A 5 mm check ball under a dispenser's piston needs a stop that lets it lift about 1.5 mm, passes the liquid, and brings it in at the top of the passage above so that no air stays there. The stop sits in a valve pocket 7.8 mm wide and 7 mm deep; from the pocket's floor, the closed ball's centre is 3.7 mm down in a 6.4 mm chamber, the valve's end face seals at 7 mm up, a passage widening from 7.2 to 7.5 mm continues to the cylinder's floor at 20 mm, where the piston lands, and a 3 mm side outlet leaves it at 13 mm. Suction and pressure stay within 1 bar, the liquids are water, ethanol and bleach, it is autoclaved at 121 °C, and 20,000 are wanted yearly.

Ball stop and standpipe are one PFA moulding, so the pipe needs no joint of its own. One core forms the cage and ribs, and a second, drawn from the top, forms the pipe's bore.

Three ribs, 1 mm wide, end 1.2 mm from the axis. They catch the ball's crown after 1.5 mm of lift and leave about 14 mm² open between them beside the ball, more than the 9 mm² of the pipe's bore. A plain ring would be closed by the ball.

The standpipe ends 0.7 mm below the cylinder's floor, clear of the piston. Liquid comes in at the top and must flow back down round the pipe to reach the side outlet, which sweeps the air out. The pipe tapers from 6.3 to 6 mm and leaves a gap of 0.4 to 0.7 mm for this.

The body is 8 mm wide, 0.2 mm tight in its pocket, with a tapered lead-in. It is 6.7 mm long, so it stays 0.3 mm below the face that has to seal.

The model, in OpenSCAD:

```openscad
// Ball retainer. Three ribs stop the ball and let the liquid by. The standpipe fills most of the passage above, so that priming sweeps the air out.
// The model stands on the pocket's floor, at Z = 0; FLOOR_Z, INLET_Z and STANDPIPE_TOP are heights above the bottle's foot.

$fn = 96;

PRESS = 0.2;
FLOOR_Z = 160;
INLET_Z = 147;
BALL_D = 5;
INSERT_D = 7.8;
POCKET_L = 7;
RETAINER_L = 6.7;
RIB_R = 1.2;
RIB_L = 5;
STANDPIPE_D = 6.2;
STANDPIPE_BORE = 3.4;
STANDPIPE_TOP = FLOOR_Z - 0.7;

r = (INSERT_D + PRESS) / 2;
pipe_r = STANDPIPE_D / 2;
bore_r = STANDPIPE_BORE / 2;
cage_r = BALL_D / 2 + 0.2;
top = STANDPIPE_TOP - INLET_Z + POCKET_L;

module body() {
    rotate_extrude()
        polygon([
            [cage_r, 0],
            [r - 0.2, 0],
            [r, 0.6],
            [r, RETAINER_L],
            [pipe_r + 0.05, RETAINER_L],
            [pipe_r - 0.1, top],
            [bore_r + 0.15, top],
            [bore_r, RIB_L],
            [cage_r, RIB_L]
        ]);
}

module ribs() {
    for (angle = [0, 120, 240])
        rotate([0, 0, angle])
            translate([RIB_R, -0.5, 0])
                cube([2, 1, RIB_L]);
}

union() {
    body();
    ribs();
}
```
